- Holds a clear screen disc upright across a narrow conveyor, from one side only.
- Origin: centre of the disc; x across the belt, z up. The disc is 555 mm across, 8 thick, 2.3 kg, with 6.6 mm holes at (50, −240) and (90, −225).
- Its M6 × 20 screws come through the disc over 3 mm washers and must not stick out behind.
- Support: the conveyor's side plate, 6 mm thick, x 69.5 to 75.5, top edge at z −385.
- Goods pass inside x 69.5, up to z −350.
- An M5 screw head, 9.5 mm across, sits on the side plate's outside at z −407, its centre 8.5 mm from the bracket's face on the disc's side.
- Load: a 50 N push on the disc's top edge, along the belt.
- 12 a year, wiped down.

The push tries to bend the bracket along the belt: 50 × (277.5 + 385) = 33,100 N mm. It is narrowest beside the side plate, where 30 × 10 mm has a section modulus of 500 mm³ and sees about 66 MPa in bending.

I cut it from 10 mm 304 plate by laser. A step in its foot sits on the side plate's top edge and laps 40 mm down the outside, which sets the height and gives a long weld. On the disc's side the weld keeps to a 3 mm leg, as the M5 screw head is only 3.75 mm away. The stem rises outside the goods' path. Only above z −291 does the plate reach inward, to x 34, to take the inner screw.

Both holes are tapped M6. Past washer and disc, 9 mm of screw is left, which ends inside the plate. Tumbling rounds the edges.

The part in FreeCAD (millimetres):

```python
"""Disc bracket. Stands on the delivery belt's side plate. Drawn lying down: y here is the brief's z, and the disc's back lies on z = 10."""

import math
import FreeCAD as App
import Part
from FreeCAD import Vector

UP = Vector(0, 0, 1)
BELT_GAP = 2
SIDE_T = 6

FEED_WIDTH = 135
FEED_HIGH = 52
FEED_Z = 850
FEED_INSIDE = FEED_WIDTH / 2 + BELT_GAP
BRACKET_T = 10
DISC_Z = 1287
DISC_BOLTS = ((50, -240), (90, -225))


def rounded_outline(points):
    """An outline through (u, v) or (u, v, corner radius)."""
    corners = [Vector(p[0], p[1], 0) for p in points]
    starts, ends, arcs = [], [], []
    for i, p in enumerate(points):
        corner = corners[i]
        if len(p) == 2:
            starts.append(corner)
            ends.append(corner)
            arcs.append(None)
            continue
        r = p[2]
        u = (corners[i - 1] - corner).normalize()
        v = (corners[(i + 1) % len(corners)] - corner).normalize()
        half = u.getAngle(v) / 2
        setback = r / math.tan(half)
        middle = corner + (u + v).normalize() * (r / math.sin(half) - r)
        starts.append(corner + u * setback)
        ends.append(corner + v * setback)
        arcs.append(Part.Arc(starts[-1], middle, ends[-1]).toShape())
    edges = []
    for i, arc in enumerate(arcs):
        if arc:
            edges.append(arc)
        edges.append(Part.LineSegment(ends[i], starts[(i + 1) % len(starts)]).toShape())
    return Part.Face(Part.Wire(edges))


x, foot = FEED_INSIDE, FEED_Z + FEED_HIGH - DISC_Z
edge = [(x, foot), (x + SIDE_T, foot), (x + SIDE_T, foot - 40), (x + 36, foot - 40, 6), (x + 36, -208, 10), (34, -226, 10), (34, -256, 10), (x, -280, 20)]
arm = rounded_outline(edge).extrude(UP * BRACKET_T)
for p in DISC_BOLTS:
    arm = arm.cut(Part.makeCylinder(6 / 2, BRACKET_T, Vector(*p, 0), UP))

result = arm
Part.show(result)
```
